A toy car twists its wheel pods through a worm drive with a slipping clutch. Your part is the wheel between them, 200,000 a year.

It turns on a 12 mm acetal neck; z runs along the neck. At z = −21.6 a cam ring presents six radial ridges, 1 mm high, 0.8 mm wide on top, with 30 degree flanks, at radius 6.3 to 8.0. A coil spring, 15 mm outside, pushes with 38 N from z = −14.6. When a child forces the pod, your part must ride over the ridges and stay in mesh.

The acetal worm is single-start, module 0.6, pitch diameter 7, square to the neck at z = −18 and 14.35 mm away. Reduction 36:1.

The housing's radius is 11.9 up to z = −14.1 and 9.1 beyond. The ring's lug rises to z = −20.8 outside radius 8.6. Torque: 0.25 N m working, about 0.35 slipping. Greased.

The wheel does two jobs: 36 worm teeth outside, and six clutch grooves in its end face. One nylon moulding does both, and nylon runs well on the acetal worm and neck.

It has to move 1 mm along the neck each time the clutch slips. I therefore make the teeth straight. A throated wheel would jam against the worm, and would not leave a simple mould either. The price is a short contact on each tooth, which carries 0.35 N m / 10.8 mm = 32 N at slip, so wear needs a test.

The teeth run from z = −20.5 to −15.5. That clears the lug by 0.3 mm. After a 1 mm climb they reach −14.5, still 0.4 mm inside the wide part of the housing.

The hub is 16.8 mm across. It passes inside the lug and gives the spring a full seat. The bore is 12.2 mm, free on the neck.

The part in CadQuery (millimetres):

```python
"""Worm wheel."""

import math
import cadquery as cq

BACKLASH = 0.05
WORM_MODULE = 0.6
Z_WHEEL = 36
NECK_D = 12
WHEEL_SPAN, WHEEL_TEETH_SPAN, CLUTCH_R, CLUTCH_TEETH, CLUTCH_H, CLUTCH_FLANK = (-21.6, -14.6), (-20.5, -15.5), 8.4, 6, 1.0, 30


def teeth(module, count, z0, z1, backlash=BACKLASH):
    """A 20 degree involute gear from z0 to z1, with a tooth on +x."""
    pitch, pressure = module * count / 2, math.radians(20)
    base, root, tip = pitch * math.cos(pressure), pitch - 1.25 * module, pitch + module

    def involute(r):
        return math.tan(math.acos(base / r)) - math.acos(base / r)

    def half(r):
        return (module * math.pi / 2 - backlash) / (2 * pitch) + involute(pitch) - involute(max(r, base))

    def at(r, a):
        return (r * math.cos(a), r * math.sin(a))

    radii = (root, (max(root, base) + tip) / 2 - module / 5, tip)
    flanks = [
        [at(r, k * math.tau / count + way * half(r)) for r in radii[::-way]]
        for k in range(count)
        for way in (-1, 1)
    ]
    gear = cq.Workplane("XY", origin=(0, 0, z0)).moveTo(*flanks[0][0]).threePointArc(*flanks[0][1:])
    for start, mid, end in flanks[1:]:
        gear = gear.lineTo(*start).threePointArc(mid, end)
    return gear.close().extrude(z1 - z0)


def bore(d, z0, z1, lead=0.3):
    """A bore with a lead-in at z0."""
    return (
        cq.Workplane("XZ")
        .polyline([(0, z0), (d / 2 + lead, z0), (d / 2, z0 + lead), (d / 2, z1), (0, z1)])
        .close()
        .revolve(360, (0, 0), (0, 1))
    )


def clutch_teeth(gap):
    """Radial ridges that stand on the cam ring's face; their flanks are so flat that the loaded worm wheel still climbs them."""
    flank = CLUTCH_H / math.tan(math.radians(CLUTCH_FLANK))
    ridge = [(-0.4 - 1.1 * flank, -0.1 * CLUTCH_H), (0.4 + 1.1 * flank, -0.1 * CLUTCH_H), (0.4, CLUTCH_H), (-0.4, CLUTCH_H)]
    span = (NECK_D / 2 - 1, CLUTCH_R + 0.5)
    tooth = (
        cq.Workplane("YZ", origin=(span[0], 0, WHEEL_SPAN[0]))
        .polyline(ridge)
        .close()
        .offset2D(gap, "intersection")
        .extrude(span[1] - span[0])
    )
    return [tooth.rotate((0, 0, 0), (0, 0, 1), 360 * (k + 0.5) / CLUTCH_TEETH) for k in range(CLUTCH_TEETH)]


def make_worm_wheel():
    wheel = (
        cq.Workplane("XY", origin=(0, 0, WHEEL_SPAN[0]))
        .circle(CLUTCH_R)
        .extrude(WHEEL_SPAN[1] - WHEEL_SPAN[0])
        .union(teeth(WORM_MODULE, Z_WHEEL, *WHEEL_TEETH_SPAN))
        .cut(bore(NECK_D + 0.2, *WHEEL_SPAN))
    )
    for tooth in clutch_teeth(0.02):
        wheel = wheel.cut(tooth)
    return wheel


result = make_worm_wheel()
```
